- Stiffens the welded corner between a robot's column and its foot plate.
- Datum: the corner itself, where the column's face meets the plate's top.
- Column: square steel tube 150 × 150 × 8 mm. One stiffener stands on the middle of each face.
- Foot plate: 15 mm steel. The nearest screw head starts 62 mm out from the column's face and needs a key from above.
- A weld bead already runs along the corner.
- A cable grommet on the front face starts 312 mm up.
- Load: the column's foot sees 1,150 N m, reversing as the arm swings.
- Dry, inside a cabinet; 1,200 a year.

The bare tube sees only about 6 MPa from this moment, so the gusset isn't there for static strength. It spreads a reversing load away from the weld at the tube's foot, and stops the middle of each face from flexing.

It is S235, 8 mm thick like the tube's wall, so neither side of the weld is much heavier than the other. It reaches 55 mm out, which leaves 7 mm to the nearest screw head, and 220 mm up, well below the cable grommet.

The inner corner is cut off by 12 mm, so the gusset clears the bead that is already there. The outer ends are blunt, 15 mm high at the toe and 12 mm wide at the top. A sharp point would burn away in welding and start a crack.

One flat laser-cut shape serves all four faces.

The model, in CadQuery:

```python
"""Gusset, drawn lying flat: from the corner, x runs out along the foot plate and y up the column; z is its thickness."""

import cadquery as cq

PLATE_T = 8
GUSSET = (55, 220)

out, high = GUSSET
gusset = (
    cq.Workplane("XY")
    .polyline([(0, 12), (12, 0), (out, 0), (out, 15), (12, high), (0, high)])
    .close()
    .extrude(PLATE_T)
)

result = gusset
```
